- Fixes equipment to the round crossbars of a drone's landing gear at seven places, with two of these pieces at each.
- Datum: the crossbar's axis. The bar is aluminium tube, 25 mm outside with a 2 mm wall.
- It must go on from the side, since the bar's ends are taken.
- Load cells, a radar and a pump plate seat on flat faces 16 mm above or below the axis. Their M5 screws stand 18 mm either side of it.
- Worst load: a quarter of a 70 kg tank filling at 2 g, about 343 N downward. A load cell takes it 12 mm to one side of the bar's axis.
- The equipment must not turn round the bar.
- Hosed down daily; fertiliser and pesticide.
- Quantity: 4,200 a year.

Two equal halves close round the bar, so a single shape serves all seven places. Each half stops 0.5 mm short of the bar's middle. The 1 mm gap between them lets the M5 screws grip the tube, and the same screws hold the equipment. On a load cell, 343 N at 12 mm from the axis turns the clamp with 4.1 N m. With a friction of 0.15 under both halves, holding that takes 1.1 kN of grip, or 550 N a screw, which an M5 gives at about 0.6 N m, far below what it bears.

The half is 48 mm wide and 15.5 mm high, with a 25 mm round channel. That leaves 3.5 mm over the bar. The 5.5 mm screw holes keep 2.75 mm of metal toward the channel and 3.25 mm toward the outside. A length of 24 mm gives the equipment a steady seat.

The section is constant, and at 4,200 a year a simple die pays. So the profile is extruded in 6061-T6, sawn to 24 mm, drilled twice and then anodised against spray and fertiliser; the channel needs no machining.

The part in FreeCAD (millimetres):

```python
"""Bar clamp."""

import FreeCAD as App
import Part
from FreeCAD import Vector

STRAP_GAP = 0.5
BAR_D = 25
CLAMP_W, CLAMP_H, CLAMP_L, CLAMP_BOLT = 48, 16, 24, 18  # bar clamps
CLEAR = {3: 3.4, 4: 4.5, 5: 5.5, 6: 6.6, 8: 9}


def holes(shape, d, places, z0, z1):
    for x, y in places:
        shape = shape.cut(Part.makeCylinder(d / 2, z1 - z0, Vector(x, y, z0)))
    return shape


clamp = Part.makeBox(CLAMP_L, CLAMP_W, CLAMP_H - STRAP_GAP, Vector(-CLAMP_L / 2, -CLAMP_W / 2, STRAP_GAP))
clamp = clamp.makeFillet(1.5, [e for e in clamp.Edges if e.BoundBox.XLength > CLAMP_L / 2])
clamp = clamp.cut(Part.makeCylinder(BAR_D / 2, CLAMP_L + 2, Vector(-CLAMP_L / 2 - 1, 0, 0), Vector(1, 0, 0)))
clamp = holes(clamp, CLEAR[5], [(0, -CLAMP_BOLT), (0, CLAMP_BOLT)], 0, CLAMP_H)

result = clamp.removeSplitter()
Part.show(result)
```
